Servo links on a bait boat swing on the ends of small aluminium arms. This part is the pivot: the link turns on it while an M3 screw holds it firmly to the arm.

- Link: stainless steel, 2 mm thick, with a reamed 5.0 mm eye; its end is 10 mm wide.
- Arm: flat face, tapped M3.
- Screw: M3 x 8 button head, 5.7 mm across.
- Load: up to 205 N across the pivot with the servo stalled; it swings through up to 85°.
- The link must stay free with the screw fully tight, and must not lift off.
- Damp air, no regular greasing.
- 450 a year.

The screw should clamp the sleeve and never the link. So the barrel is 2.3 mm long for a 2 mm link, which leaves 0.3 mm of float when the screw is tight.

Brass runs against the stainless eye without seizing, even dry. At 4.95 mm the barrel has 0.05 mm of play in the eye. With the servo stalled the pressure is 205 / (4.95 x 2) = 21 MPa, acceptable for a slow and rare load.

The screw's head is only 0.35 mm wider than the eye all round, too little to hold the link. A flange of 8 x 0.8 mm on top does that and stays inside the link's 10 mm end.

The 3.1 mm bore only has to pass the screw, so it is drilled and not reamed. A 0.2 mm chamfer leads the barrel into the eye. The piece comes complete off a lathe from bar.

The model, in CadQuery:

```python
"""Pivot sleeve."""

import cadquery as cq

PIVOT_D, PIVOT_PLAY, SLEEVE_L, SLEEVE_BORE, SLEEVE_FLANGE = 5, 0.05, 2.3, 3.1, (8, 0.8)
d = PIVOT_D - PIVOT_PLAY
bore = SLEEVE_BORE
length = SLEEVE_L
flange = SLEEVE_FLANGE
lead_in = 0.2

bush = (
    cq.Workplane("XY")
    .circle(d / 2)
    .extrude(length)
    .faces("<Z")
    .edges()
    .chamfer(lead_in)
    .faces(">Z")
    .workplane()
    .circle(flange[0] / 2)
    .extrude(flange[1])
    .faces(">Z")
    .workplane()
    .hole(bore)
)

result = bush
```
